Design the last segment of a prosthetic finger. Datum: its joint's 2 mm pin; X runs to the tip, Z to the palm side, Y along the pin.

- The fork before it is 10.7 mm wide inside, cleared to 7.3 mm around the pin, and 15 × 14 mm outside. Its cheeks end in a 7 mm radius about the pin; between them its palm side is cut back to X −5.4 at Z 7, to make room for the bend. Its stop nose fills Y 0.25 to 3.25, below Z −4.2, up to X 0.
- A link 1.2 mm thick, centred on Y −2.7, turns on a 2 mm pin that this part holds at X −3.6, Z −3.2.
- A 0.6 mm tendon arrives at Z 4.7, pulls up to 50 N, and is knotted behind a 4 × 3 mm bead that must stay reachable.
- A rubber grip, 18 mm long, wraps the palm side and flanks from X 9.

It bends from 0 to 75° and should reach X 28 to 34. A 20 N push may come at X 21. Sweaty indoor use; 90 a year.

At 90 a year, with ducts and slits inside, this is a printed part. It is PETG, printed on its back so that the layers run along the finger, as the bending from a 20 N push does.

The tongue is 10.2 mm wide, with 0.25 mm of play on each side. Its pin hole is drilled to 2.1 mm to turn freely. The link's pin is pressed into a 1.98 mm hole, and its link swings in a 1.6 mm slit. Beside it, a 3.5 mm wide slot in the tail clears the stop nose.

The tendon enters 5 mm past the pin over a lip of 2 mm radius, which spares the line. At X 16.2 it turns toward the back, where the bead sits in a 4.3 mm pocket, sunk below the surface but open to a needle.

The rubber lies in a recess 0.5 mm deep. The tip ends at 30 mm, rounded, with its back sloped away.

CAD program (build123d, mm):

```python
"""Fingertip."""

import math
from functools import cache
from build123d import *

FINGER_W, FINGER_T, FINGER_R = 15, 14, 2.5
TIP = 30
TIP_ROUND, TIP_BACK = 2.4, 5
JOINT_R = FINGER_T / 2
JOINT_ROOM = JOINT_R + 0.3
SHOULDER = 4.2  # where a shoulder ends bluntly, on the back
TONGUE_W, SIDE_PLAY = 10.2, 0.5  # at a digit's root, where a sideways knock has its longest lever, the tongue is as wide as the finger
TONGUE_LEAD = 0.5  # chamfer that finds the fork
LINK_Y = 2.7
LINK_SLIT = 1.6
ROOT_CRANK, MIDDLE_CRANK, TAIL_CRANK = (4.9, 138), (4.1, 127), (4.8, -138)  # radius and angle: a link runs from a pin on a fork's palm side to one in the next tongue's tail
CRANK_ROOM = 1.25
CHANNEL_MOUTH, CHANNEL_END, CHANNEL_FLOOR = 5.8, 0.6, -6.3  # a link's way through its segment, which its eye can pass and whose walls keep it from bowing
LINK_IN, LINK_OUT = LINK_Y - LINK_SLIT / 2, LINK_Y + LINK_SLIT / 2
SLOT_W, CRADLE_R = 7, 4  # room in a digit's first tongue, beside the link; its round end centres the spring for its pin
SPRING_Y = LINK_IN - SLOT_W / 2
STOP_Z = -4.2  # the fork's nose, which the tongue's web meets when straight
PIN_TIGHT = round(25.4 * 5 / 64, 3)
PIN_FREE = 2.1
TENDON_D, DUCT_W, DUCT_FLOOR, LIP_R = 0.6, 2, 3.8, 2  # each duct's roof ends in a round lip, over which the tendon runs
FORK_LIP = JOINT_ROOM + LIP_R
ROOT_LIP, MIDDLE_LIP, END_LIP = FORK_LIP, 8, 5  # from the pin to the tongue's lip: the tendon's arm shrinks from joint to joint
BEAD_D = 4
BEAD_AT = 16.2
BEAD_Z = 0
SEAT_H, SEAT_END, SEAT_LEAD = 1.3, 12.5, 1.5  # seats of the spring's legs
WIRE = 0.65
COIL_D = 7.4
COIL_R = (COIL_D - WIRE) / 2
BAND_T, BAND_SINK, BAND_END = 1, 0.5, -3.5
WIDE_BAND = 18
TIP_BAND_AT = 9
END_RANGE = 75
HIGH = (Align.CENTER, Align.CENTER, Align.MAX)
CUT = Mode.SUBTRACT


def frame(origin, x, z):
    return Location(Plane(origin, x_dir=x, z_dir=z))


def down(x, y, z):
    return frame((x, y, z), (1, 0, 0), (0, 0, -1))


def rearward(x, y, z):
    return frame((x, y, z), (1, 0, 0), (0, 1, 0))


def forward(x, y, z):
    return frame((x, y, z), (1, 0, 0), (0, -1, 0))


def block(x0, x1, y0, y1, z0, z1, mode=Mode.ADD):
    with Locations(((x0 + x1) / 2, (y0 + y1) / 2, (z0 + z1) / 2)):
        Box(abs(x1 - x0), abs(y1 - y0), abs(z1 - z0), mode=mode)


def patch(x0, x1, y0, y1, mode=Mode.ADD):
    with Locations(((x0 + x1) / 2, (y0 + y1) / 2)):
        Rectangle(abs(x1 - x0), abs(y1 - y0), mode=mode)


def bore(seats, d, depth, lead=0.0):
    """Holes down from the seats, with a lead-in."""
    with Locations(*seats):
        Cylinder(d / 2, depth, align=HIGH, mode=CUT)
        if lead:
            Cone(d / 2, d / 2 + lead, lead, align=HIGH, mode=CUT)


def bend_room(bend, side):
    """The palm side of a joint, up to where the other segment's face lies at the end of its bend: that is its stop."""
    face = [(Rot(0, -bend, 0) * Pos(along, 0, JOINT_R)).position for along in (0, 20)]
    corners = [(0, 0), (side * 20, 0), *((side * p.X, p.Z) for p in reversed(face))]
    Polygon(*corners[::side], align=None)


def polar(radius, angle):
    """A place in a joint's plane, so far from its pin."""
    return Pos(radius * math.cos(math.radians(angle)), 0, radius * math.sin(math.radians(angle)))


def layer(sketch, y0, y1, mode=Mode.ADD):
    """A sketch in the joint's plane, extruded along the pin."""
    extrude(Pos(0, y0, 0) * sketch, amount=abs(y1 - y0), dir=(0, y1 - y0, 0), mode=mode)


@cache
def fork_room(bend, side=0):
    """What is taken from the end of a segment to make a fork round its pin, for a tongue that bends so far.
    A link ends on that side of the tongue, and the nose stands on the other; at a digit's root there is none, and a spring instead."""
    floor = -COIL_R - WIRE / 2
    nose, slot = (-side * LINK_OUT / 2, LINK_OUT) if side else (SPRING_Y, SLOT_W)
    with BuildPart() as room:
        with BuildSketch(Plane.XZ):
            Circle(JOINT_ROOM)
            bend_room(bend, 1)
            patch(-JOINT_ROOM, 14, JOINT_R, 16)
            patch(-SHOULDER, 14, -JOINT_ROOM, 0)
        extrude(amount=((TONGUE_W if side else FINGER_W) + SIDE_PLAY) / 2, both=True)
        block(-JOINT_ROOM, 0, nose - (slot - SIDE_PLAY) / 2, nose + (slot - SIDE_PLAY) / 2, -JOINT_ROOM, STOP_Z, CUT)
        if side:
            block(-JOINT_ROOM, 0, -LINK_OUT, LINK_OUT, 0, JOINT_R)
        else:
            with BuildSketch(Plane.XZ, mode=Mode.PRIVATE) as seat:
                patch(-JOINT_ROOM, 0, 0, JOINT_R)
                patch(-SEAT_END, 0, floor, floor + SEAT_H)
                Polygon((-JOINT_ROOM - SEAT_LEAD, floor + SEAT_H), (0, floor + SEAT_H), (0, 0), (SEAT_LEAD - JOINT_ROOM, floor + SEAT_H + SEAT_LEAD), align=None)
            layer(seat.sketch, LINK_IN, LINK_IN - SLOT_W)
    return room.part


@cache
def tongue_room(lip, bend, side, crank):
    """What is taken from the root of a segment to leave a tongue, with a slit for the link that ends on that side, or a slot for the spring.
    Its notch swings past the pin on which the next link begins."""
    floor, mouth, tongue = -COIL_R - WIRE / 2, lip - LIP_R, TONGUE_W if side else FINGER_W
    with BuildPart() as room:
        with BuildSketch(Plane.XZ):
            Circle(JOINT_ROOM)
            bend_room(bend, -1)
            patch(-9, SHOULDER, -9, 0)
        extrude(amount=FINGER_W, both=True)
        block(-25, 25, -tongue / 2, tongue / 2, -25, 25, CUT)
        block(-9, mouth, -LINK_OUT, LINK_OUT, DUCT_FLOOR, 9)
        if side:
            block(-9, 0, side * LINK_IN, side * LINK_OUT, -9, 9)
            block(-9, 0, 0, -side * LINK_OUT, -9, 9)
            with BuildSketch(Plane.YZ):
                Polygon((tongue / 2, JOINT_R - TONGUE_LEAD), (tongue / 2, JOINT_ROOM), (tongue / 2 - TONGUE_LEAD - JOINT_ROOM + JOINT_R, JOINT_ROOM), align=None)
                mirror(about=Plane.YZ)
            revolve(axis=Axis((0, 0, 0), (0, -1, 0)), revolution_arc=180)
        else:
            with BuildSketch(Plane.XZ, mode=Mode.PRIVATE) as cradle:
                Circle(CRADLE_R)
                patch(-9, 0, -9, 9)
                patch(0, CRADLE_R, 0, 9)
            layer(cradle.sketch, LINK_IN, LINK_IN - SLOT_W)
            block(0, SEAT_END, LINK_IN - SLOT_W, SPRING_Y, floor, floor + SEAT_H)
        if crank:
            start, end = (polar(crank[0], crank[1] - turn).position for turn in (0, bend))
            with BuildSketch(Plane.XZ):
                patch(-9, end.X + CRANK_ROOM, min(start.Z, end.Z) - CRANK_ROOM, 9)
                Circle(crank[0] - CRANK_ROOM, mode=CUT)
            extrude(amount=tongue / 2, both=True)
    return room.part


def link_channel(length, side):
    """It falls from the palm side of one joint to the back of the next."""
    with BuildSketch(Plane.XZ, mode=Mode.PRIVATE) as channel:
        Polygon((-9, 9), (-9, 0), (0, 0), (length - SHOULDER, CHANNEL_FLOOR), (length, CHANNEL_FLOOR), (length, CHANNEL_END),
                (length - CHANNEL_MOUTH, CHANNEL_END), (CHANNEL_MOUTH, CHANNEL_MOUTH), (CHANNEL_MOUTH, 9), align=None)
    layer(channel.sketch, side * LINK_IN, side * LINK_OUT, CUT)


def tail_seat(side):
    """Where a link's pin enters the tail of a tongue."""
    return polar(*TAIL_CRANK) * (rearward if side > 0 else forward)(0, side * TONGUE_W / 2, 0)


@cache
def duct(start, end, anchor=False):
    """The tendon's way under a roof from one round lip to the next; at an anchor it turns toward the back, round a lip of the floor."""
    roof = JOINT_R - LIP_R
    with BuildPart() as way:
        with BuildSketch(Plane.XZ):
            patch(start - LIP_R - 1, end + (DUCT_W / 2 if anchor else LIP_R + 1), DUCT_FLOOR, JOINT_R)
            patch(start, end + anchor * DUCT_W, roof, JOINT_R, CUT)
            with Locations((start, JOINT_R), *([] if anchor else [(end, JOINT_R)])):
                Circle(LIP_R, mode=CUT)
            if anchor:
                turn = (end - TENDON_D / 2 - LIP_R, DUCT_FLOOR - LIP_R)
                patch(turn[0], end + DUCT_W / 2, turn[1], DUCT_FLOOR)
                with Locations(turn):
                    Circle(LIP_R, mode=CUT)
                patch(turn[0] + LIP_R, end + DUCT_W / 2, BEAD_Z, turn[1])
        extrude(amount=DUCT_W / 2, both=True)
    return way.part


def pin_hole(place, d, width):
    bore([place * rearward(0, width / 2, 0), place * forward(0, -width / 2, 0)], d, width, 0.3)


def band_section(outside):
    with BuildSketch(Plane.YZ) as section:
        RectangleRounded(FINGER_W + 2 * outside, FINGER_T + 2 * outside, FINGER_R + outside)
        RectangleRounded(FINGER_W - 2 * BAND_SINK, FINGER_T - 2 * BAND_SINK, FINGER_R - BAND_SINK, mode=CUT)
        patch(-FINGER_W, FINGER_W, -FINGER_T, BAND_END, CUT)
    return section.sketch


LIPS, CRANKS, LINK_SIDES = (ROOT_LIP, MIDDLE_LIP, END_LIP), (ROOT_CRANK, MIDDLE_CRANK), (0, 1, -1)  # by joint, from a digit's root
joint = 2
length = TIP
bend = END_RANGE
fork_bend = 0
band = WIDE_BAND
band_at = TIP_BAND_AT
fork_link = False

tip, lip, link = not fork_bend, LIPS[joint], LINK_SIDES[joint]
with BuildPart() as segment:
    with BuildSketch(Plane.YZ.offset(-JOINT_R)):
        RectangleRounded(FINGER_W, FINGER_T, FINGER_R)
    extrude(amount=length + (JOINT_R if tip else 2 * JOINT_R))
    if tip:
        fillet(segment.faces().sort_by(Axis.X)[-1].edges(), TIP_ROUND)
    with BuildSketch(Plane.XZ) as side:
        patch(0, length + tip, -JOINT_R, JOINT_R)
        if tip:
            chamfer(side.vertices().group_by(Axis.X)[-1].sort_by(Axis.Y)[0], TIP_BACK + 1)
            fillet(side.vertices().group_by(Axis.X)[-1].sort_by(Axis.Y)[0], 6)
        with Locations((0, 0), *([] if tip else [(length, 0)])):
            Circle(JOINT_R)
    extrude(amount=FINGER_W, both=True, mode=Mode.INTERSECT)
    add(tongue_room(lip, bend, link, None if tip else CRANKS[joint]), mode=CUT)
    pin_hole(Pos(), PIN_FREE, TONGUE_W if link else FINGER_W)
    if link:
        bore([tail_seat(link)], PIN_TIGHT, TONGUE_W / 2, 0.3)
    if tip:
        add(duct(lip, BEAD_AT, anchor=True), mode=CUT)
        bore([down(BEAD_AT, 0, -JOINT_R)], BEAD_D + 0.3, JOINT_R + BEAD_Z, 0.3)
    else:
        fork = Pos(length, 0, 0)
        add([duct(lip, length - FORK_LIP), fork * fork_room(fork_bend, LINK_SIDES[joint + 1])], mode=CUT)
        link_channel(length, LINK_SIDES[joint + 1])
        pin_hole(fork, PIN_TIGHT, FINGER_W)
        if fork_link:
            pin_hole(fork * polar(*MIDDLE_CRANK), PIN_TIGHT, FINGER_W)
    if band:
        extrude(Pos(band_at - 0.1, 0, 0) * band_section(BAND_T), amount=band + 0.2, dir=(1, 0, 0), mode=CUT)

result = segment.part
```
